- Purpose: guides the lower end of a steel press ram in its bore.
- Ram: seat 87.96 across and 18 long, between a shoulder of 94 below and a smaller barrel above. The ring stays on the ram.
- Bore: 96, ground steel, with two lengthwise keyways 16 wide.
- Motion: 75 mm strokes at up to 125 mm/s, five million times.
- Side load: about 530 N, when 40 kN act 1 mm off centre and the next guide is 75 mm higher.
- Grease comes from a hole in the bore's wall, which faces the middle of the seat when the ram is down. It should also reach the keyways.
- 40 a year.

A steel ram in a steel bore would scuff, so the sliding face is phosphor bronze, turned and parted from tube.

The outside is 95.94, which gives 0.06 of play in the bore. The inside is 88, only 0.04 over the seat. Pressing the ring on would stretch it and use up the running play, so it is bonded instead. It fills the 18 mm seat and rests on the shoulder.

A groove 4 wide runs round the middle, 93.5 across at its floor. With the ram down it faces the grease hole, and it carries the grease round the ring and into both keyways. The wall under it is still 2.75 mm.

The pressure is low: 530 N / (96 x 13 mm) = 0.4 MPa. The edges are chamfered by 0.5 so that they don't scrape the grease off.

The model, in CadQuery:

```python
"""Guide ring."""

import cadquery as cq

LEAD_IN = 0.5
SLEEVE_H = 18
SLEEVE_D = 88
GUIDE_BORE = 96
GREASE_D = 4

groove = (
    cq.Workplane("XY", origin=(0, 0, (SLEEVE_H - GREASE_D) / 2))
    .circle(GUIDE_BORE / 2 + 1)
    .circle((GUIDE_BORE - 2.5) / 2)
    .extrude(GREASE_D)
)

result = (
    cq.Workplane("XY")
    .circle((GUIDE_BORE - 0.06) / 2)
    .circle(SLEEVE_D / 2)
    .extrude(SLEEVE_H)
    .edges("%CIRCLE")
    .chamfer(LEAD_IN)
    .cut(groove)
)
```
